Insulates the rear end of one stator tooth, guides its coil during winding and carries the coil's two terminals. Datum: the iron's end face; radii from the motor's axis.

- Iron: tooth 2.8 wide from radius 10.9 to 15.9; tip 3.8 wide, from radius 10; yoke out to 18, with a 1.0 hole at 16.8.
- Neighbouring teeth every 30°, each with the same fitting.
- Coil: 83 turns of 0.28 wire, building 1.1 thick at the tip and 2.5 at the yoke.
- Slot paper, 0.13 thick, runs 1.5 past the iron on both sides of the tooth.
- Terminals: two 0.6 pins, 4.5 long, at radius 16.5 and 6° either side of the tooth, soldered into a ring board 1.0 thick whose underside lies at 5.4.
- Nothing may enter the rotor's bore, radius 10.
- 220 V winding at about 126 °C, varnished and baked at 150 °C.
- 600,000 a year.

The coil's shape gives the section: a saddle between two flanges.

- The saddle is 2.1 high and as wide as the tooth, with 0.6 mm corner radii for the wire.
- End turns rise to about 3.2 mm at the tip and 4.6 mm at the yoke, so the flanges are 3.6 and 4.7 high. Their widths follow the 30° pitch.
- A 0.96 mm peg in the yoke's hole and two lugs beside the tip locate the part during winding. The varnish bonds it later.
- Shallow rebates under the outer flange let the paper slip in.
- A 5.2 mm wide post holds the pins 2.1 mm deep. They are moulded in, which holds them firm while the wire is wrapped and soldered.
- A stand-off between the pins carries the board at 5.4 mm, 0.7 above the post, which leaves room for the wrapped wire ends.

Glass-filled PBT stays stiff under winding tension.

The model, in CadQuery:

```python
"""Rear bobbin end. x points away from the iron, from its end face; z points outward along the tooth, from its root at radius 10.9."""

import math
import cadquery as cq

LEAD_IN = 0.3
SLOTS = 12
TOOTH_W, TOOTH_ROOT, SHOE_W = 2.8, 10.9, 3.8
YOKE_FLAT = 15.9  # distance of the yoke's inner flat from the axis
PEG_R, PEG_HOLE, PEG_L, PEG_PLAY = 16.8, 1, 1.5, 0.04  # a bobbin end's peg in the yoke; its two lugs, as long, straddle the shoe
LINER_T, LINER_LAP = 0.13, 1.5  # slot paper, and how far it laps each bobbin end
BOBBIN_WALL, SADDLE_H = 0.8, 2.1
INNER_FLANGE_H, OUTER_FLANGE_H = 3.6, 4.7
COIL_GAP = 0.06  # between the papers of neighbouring coils
POST_W, POST_OUT, STAND_OFF_W, STAND_OFF_H = 5.2, 17.3, 1.6, 5.4
PIN_R = 16.5
PIN_ANGLE = 6
PIN_D = 0.6
PIN_SUNK = 2.1
SLOT_H = YOKE_FLAT - TOOTH_ROOT


def polar(r, angle):
    return (r * math.cos(math.radians(angle)), r * math.sin(math.radians(angle)))


def tan(angle):
    return math.tan(math.radians(angle))


PIN_SEAT = [(y, x - TOOTH_ROOT) for x, y in (polar(PIN_R, side * PIN_ANGLE) for side in (1, -1))]


def slot_width(height):
    """The width that one tooth's insulation and coil may take at this height over its root."""
    return 2 * (TOOTH_ROOT + height) * tan(180 / SLOTS) - COIL_GAP


def block(low, high, start, end, width):
    """A block from low to high in z and from start to end in x, centred in y."""
    return cq.Workplane(origin=(start, 0, low)).box(end - start, width, high - low, centered=(False, True, False))


def make_front_bobbin_end():
    top = SLOT_H - LINER_T
    layers = [(-BOBBIN_WALL, 0, INNER_FLANGE_H, slot_width(-BOBBIN_WALL), 1.5), (0, top, SADDLE_H, TOOTH_W, SADDLE_H - LINER_LAP),
              (top, SLOT_H + BOBBIN_WALL, OUTER_FLANGE_H, slot_width(top), 2)]
    inner_flange, saddle, outer_flange = [
        block(low, high, 0, height, width).edges("|Z and >X").fillet(radius)
        for low, high, height, width, radius in layers
    ]
    # rebates for the liners
    rebates = (
        cq.Workplane(origin=(0, 0, top))
        .rarray(1, TOOTH_W + 4, 1, 2)
        .rect(2 * LINER_LAP + 0.6, 4)
        .extrude(LINER_T)
    )
    # foot that carries the peg
    foot = block(SLOT_H + BOBBIN_WALL, POST_OUT - TOOTH_ROOT, 0, LINER_LAP + 0.3, 2 * PEG_HOLE)
    peg = (
        cq.Workplane("YZ", origin=(0, 0, PEG_R - TOOTH_ROOT))
        .circle((PEG_HOLE - PEG_PLAY) / 2)
        .extrude(-PEG_L)
        .faces("<X")
        .chamfer(0.2)
    )
    # lugs beside the shoe
    inside, outside = (SHOE_W + PEG_PLAY) / 2, slot_width(-BOBBIN_WALL) / 2
    lug = (
        cq.Workplane()
        .polyline([(0, inside), (0, outside), (-PEG_L, outside), (-PEG_L, inside + LEAD_IN), (LEAD_IN - PEG_L, inside)])
        .close()
        .extrude(-BOBBIN_WALL)
    )
    return (
        inner_flange.union(saddle)
        .union(outer_flange)
        .cut(rebates)
        .union(foot)
        .union(peg)
        .union(lug)
        .union(lug.mirror("XZ"))
    )


top, foot = SLOT_H - LINER_T, LINER_LAP + 0.3
# post for the two pins, with a stand-off for the board between them
post = block(top, POST_OUT - TOOTH_ROOT, foot, OUTER_FLANGE_H, POST_W)
stand_off = block(top, POST_OUT - TOOTH_ROOT, foot, STAND_OFF_H, STAND_OFF_W)
pin_holes = (
    cq.Workplane("YZ", origin=(OUTER_FLANGE_H - PIN_SUNK, 0, 0))
    .pushPoints(PIN_SEAT)
    .circle(PIN_D / 2)
    .extrude(PIN_SUNK + 1)
)

result = make_front_bobbin_end().union(post).union(stand_off).cut(pin_holes)
```
